Each of two safety laser scanners on an indoor driverless vehicle stands on a small support that must hold its scanning plane level; 600 supports are needed a year. Taking the scanner's axis at its seating face as datum, the scanner weighs 200 g and has a 46 mm round foot with four M3 threads on a 32 mm circle, while the upright steel wall that carries the support lies 131 mm away, with two M4 threads 26 mm apart and 31 mm above the seat. The scanner looks out from 51 mm above the seat, so the support must stay lower, and a swinging axle beneath can rise to 11 mm below the seat.

The scanner stands 131 mm from its wall with little room below, so a brace underneath is out. A plain bent angle does the job if it is stiff and square enough. In 3 mm sheet, 44 mm wide, the second moment is 99 mm⁴, and 2 N at 131 mm sags 0.07 mm and tilts by 0.05°. The shelf's own 1.5 N, and the flex of the upright leg below its screws, bring this to about 0.13 mm and 0.08°. The bend counts for more: 0.5° off square tilts the scanning plane by 9 mm in each metre, so the drawing must hold it to 90° ± 0.5°.

I cut it from DC01 by laser, bend it once and powder coat it. The shelf's underside lies 3 mm below the seat, 8 mm clear of the axle. The upright leg ends 45 mm above the seat, under the field of view.

The free end is rounded to a 22 mm radius about the scanner's axis, so it follows the foot. Four 3.4 mm holes take the scanner's screws from below, and two 4.5 mm holes take those into the wall.

CAD program (CadQuery, mm):

```python
"""Scanner shelf, drawn where it stands in the vehicle, z upward: the scanner's axis is at x -247, y 350, its seating face at z 153, and the wall's face at y 219."""

import cadquery as cq

FRAME_Y = 215
BULKHEAD_T = 4
SCANNER_X = 247
SCANNER_Y = 350
SCANNER_Z = 153
SCANNER_PCD = 32
SHELF_T = 3
SHELF_W = 44
SHELF_SCREW_X, SHELF_SCREW_Z = (234, 260), 184

out, half = FRAME_Y + BULKHEAD_T, SHELF_W / 2
under, top = SCANNER_Z - SHELF_T, SHELF_SCREW_Z + 14
radius = SHELF_T  # inner radius of the bend
bend = radius + SHELF_T

# The section of the bent sheet
shelf = (
    cq.Workplane("YZ", origin=(-SCANNER_X, 0, 0))
    .moveTo(SCANNER_Y, under)
    .lineTo(out + bend, under)
    .tangentArcPoint((-bend, bend))
    .lineTo(out, top)
    .lineTo(out + SHELF_T, top)
    .lineTo(out + SHELF_T, SCANNER_Z + radius)
    .tangentArcPoint((radius, -radius))
    .lineTo(SCANNER_Y, SCANNER_Z)
    .close()
    .extrude(half, both=True)
)

# Round end under the scanner
scanner = cq.Workplane("XY", origin=(-SCANNER_X, SCANNER_Y, SCANNER_Z))
shelf = shelf.union(scanner.circle(half).extrude(-SHELF_T))

# Screw holes to the wall
shelf = (
    shelf.copyWorkplane(cq.Workplane("XZ", origin=(0, out + SHELF_T, 0)))
    .pushPoints([(-x, SHELF_SCREW_Z) for x in SHELF_SCREW_X])
    .circle(4.5 / 2)
    .cutBlind(SHELF_T)
)

# Screw holes to the scanner
shelf = (
    shelf.copyWorkplane(scanner)
    .polarArray(SCANNER_PCD / 2, 45, 360, 4)
    .hole(3.4)
)

result = shelf
```
